- Insulating floor on which a furnace's foil heater stands. Each cell has two heaters, each on its own ring: 120 rings a year.
- Positions count from the furnace axis.
- Heaters: upright cylinders of 0.1 mm tantalum foil, 57.1 and 62.1 mm outside, 15 g at most, live at up to 65 V. They reach 1,650 °C and grow forwards.
- Leads of 2.4 mm pass through at x = ±32, y = ±4 mm: all four at the rear heater, the two at x = -32 at the front one.
- Four upright rails, 0.5 mm thick, at 45, 135, 225 and 315°, carry the ring. They span radius 33 to 35.8 mm, with notches 1.3 mm high from 33 to 34.3 mm.
- Inside, a cup 50.9 mm across must pass. Outside lies an earthed shield of 72 mm bore.
- Ultra-high vacuum, 1e-10 mbar, with metal vapour.

A live foil at 1,650 °C needs a floor that insulates and gives off little gas. Pyrolytic boron nitride does both, as a deposited plate 1 mm thick, trimmed and diamond-drilled.

The ring is 71.6 mm outside and 53 mm inside. It clears the shield by 0.2 mm and the cup by 1 mm per side. Both foil diameters land on that band, so one part serves both heaters; at the front one, two lead holes stay empty. The face has no slots, so the foil stands on it and can only grow forwards.

At each rail the rim has a notch 1 mm wide and 1.6 mm deep. The rail's back passes through it, while the ring lies in the rail's own notch with 0.3 mm of play in height. The lead holes are 2.6 mm, for 0.2 mm of play. These fits are loose because metal and ceramic grow differently, and a tight brittle ring would crack.

CAD program (FreeCAD, mm):

```python
"""Floor ring."""

import FreeCAD as App
import Part
from FreeCAD import Vector

SLIP = 0.1  # play per side between the notches' floors and the rails
PORT_R = 32
ROD_ANGLES = (45, 135, 225, 315)
PIN_OFFSET = 4
INSULATOR_BORE = 2.6
RING_D, RING_T, FLOOR_RING_BORE = 71.6, 1, 53
RAIL_ROOT = 34.3
RAIL_NOTCH = 1
LEADS = [(x, y) for x in (PORT_R, -PORT_R) for y in (PIN_OFFSET, -PIN_OFFSET)]


def bore(d, z0, z1, at=((0, 0),)):
    return [Part.makeCylinder(d / 2, z1 - z0, Vector(x, y, z0)) for x, y in at]


def notches(r, width, angles):
    box = Part.makeBox(RING_D - r, width, RING_T, Vector(r, -width / 2, 0))
    return [box.rotated(Vector(0, 0, 0), Vector(0, 0, 1), a) for a in angles]


def make_ring(inside, leads=()):
    ring = Part.makeCylinder(RING_D / 2, RING_T)
    cuts = notches(RAIL_ROOT - SLIP, RAIL_NOTCH, ROD_ANGLES)
    cuts += bore(inside, 0, RING_T)
    cuts += bore(INSULATOR_BORE, 0, RING_T, leads)
    return ring.cut(cuts).removeSplitter()


result = make_ring(FLOOR_RING_BORE, LEADS)
Part.show(result)
```
